Inside each fork of a pallet truck a rocker swings on a 20 mm pin and presses the load rollers to the floor. I need its hub, the piece that joins two inner lugs to two outer arms. 400 a year.

From the fork's middle, the lugs sit at 21 to 33 mm on each side and the arms' inner faces at 46 mm. A push rod loads the lugs with 34 kN, 26 mm above the pin's axis; half of the resulting 890 N m goes into each arm. The floor's reaction adds 6.6 kN upright.

Two flanged bushes, 23 mm outside, enter through the 12 mm thick arms and reach 20 mm in from the arms' outer faces. Between the lugs, the rod's eye comes down to 20.7 mm above the axis. The floor is 28 mm below it.

Torque has to pass from the middle to both ends, and a thick tube carries that best. The hub is turned from S355, 92 mm long to fill the space between the arms, and powder coated after welding.

The rod's eye limits the outside: 38 mm in diameter leaves 1.7 mm under it and 9 mm to the floor. The bore is 23 mm and runs straight through, so it backs the inner 8 mm of each bush and can be reamed in line with the arms. The bushes then bear about 43 MPa.

That leaves a 7.5 mm wall. A fillet weld with a 6 mm throat would have 8.5 mm legs and all but reach the floor, so each end is bevelled 6 mm for a groove weld all round. In that ring, 445 N m makes 53 MPa of shear, and half the rod's force adds 28, about 80 MPa together. The uncut 1.5 mm at the bore locates the hub against the arm.

The part in CadQuery (millimetres):

```python
"""Rocker hub. Each end is bevelled for a groove weld all round, 6 deep in the 7.5 wall: 80 MPa of shear under the rated load. Its bore backs the bushes, which bear 43 MPa at most. z runs along the pin from one end of the hub; the fork's middle is at z = 46."""

import cadquery as cq

PIN_D = 20
ROCKER_HUB_D = 38
ROCKER_WELD = 6
ARM_X = 46

length = 2 * ARM_X

result = (
    cq.Workplane("XY")
    .circle(ROCKER_HUB_D / 2)
    .extrude(length)
    .faces("<Z or >Z")
    .chamfer(ROCKER_WELD)
    .cut(cq.Workplane("XY").circle((PIN_D + 3) / 2).extrude(length))
)
```
